Crews add small loggers and radios to our inspection drone, some of them bare circuit boards, and these need a light shelf under the batteries. Two 8 mm bars carry it, 52 mm apart, with M3 threads 79 mm either side of the centreline; the tray's side plates stand 179 mm apart. The shelf also holds the payload's power socket, mouth down, centred 78 mm to the right of the centreline and midway between the bars. The socket's body is 8.2 mm across the craft and 15.6 mm along it, with M3 nuts 12.5 mm ahead and behind. A hand plugs and unplugs it, with perhaps 50 N. There is 50 mm of height above. We build 40 a year, for outdoor use.

Bare boards rule out a metal surface, and the loads are small. So the shelf is 2 mm phenolic laminate, drilled and routed from sheet, which insulates and needs no finish.

It measures 177 x 65 mm. That leaves 1 mm to each side plate and covers both bars with 6.5 mm beyond their screws. Three windows of 34 x 26 mm save weight and let straps pass round an accessory.

The socket's opening is 10.2 x 17.6 mm, 1 mm larger than its body all round, so the two screws in its flange locate it. The windows stop 7.9 mm short of that opening. The plugging force then has only the 52 mm between the bars to span, and the socket's own flange stiffens the sheet around the hole.

The model, in OpenSCAD:

```openscad
// Accessory shelf. It lies on its bars at z = 0.
//
// The nose points to -y, so the craft's right is -x. y = 0 is the craft's centre,
// 102 mm ahead of the line midway between the bars.

$fn = 96;

THIN = 2; // laminate
M3_CLEAR = 3.4;
XT60_W = 15.6;
XT60_T = 8.2;
RAIL_X = 77.5;
CLAMP_FOOT = 12;
TRAY_X = RAIL_X + CLAMP_FOOT;
TRAY_REAR = 128;
STRUT = 13;
LEDGE_BARS = [76, TRAY_REAR];
SHELF_HALF = TRAY_X - 1;
SHELF_SCREW_X = 79;
OUTLET_AT = [-78, 102];
OUTLET_EARS = [25 / 2, -25 / 2];
OUTLET_SCREWS = [for (ear = OUTLET_EARS) OUTLET_AT + [0, ear]];

shelf_holes = [for (y = LEDGE_BARS, x = [-SHELF_SCREW_X, SHELF_SCREW_X]) [x, y]];
middle = (LEDGE_BARS[0] + LEDGE_BARS[1]) / 2;

// Round holes, to be cut from a profile.
module holes(points, d) {
    for (p = points)
        translate(p) circle(d = d);
}

module rounded_rectangle(w, h, r) {
    offset(r = r) square([w - 2 * r, h - 2 * r], center = true);
}

module shelf() {
    linear_extrude(THIN)
        difference() {
            translate([0, middle])
                rounded_rectangle(2 * SHELF_HALF, 2 * (TRAY_REAR - middle) + STRUT, 5);
            for (x = [-48, 0, 48])
                translate([x, middle]) rounded_rectangle(34, 26, 6);
            translate(OUTLET_AT)
                rounded_rectangle(XT60_T + 2, XT60_W + 2, 2);
            holes(concat(shelf_holes, OUTLET_SCREWS), M3_CLEAR);
        }
}

shelf();
```
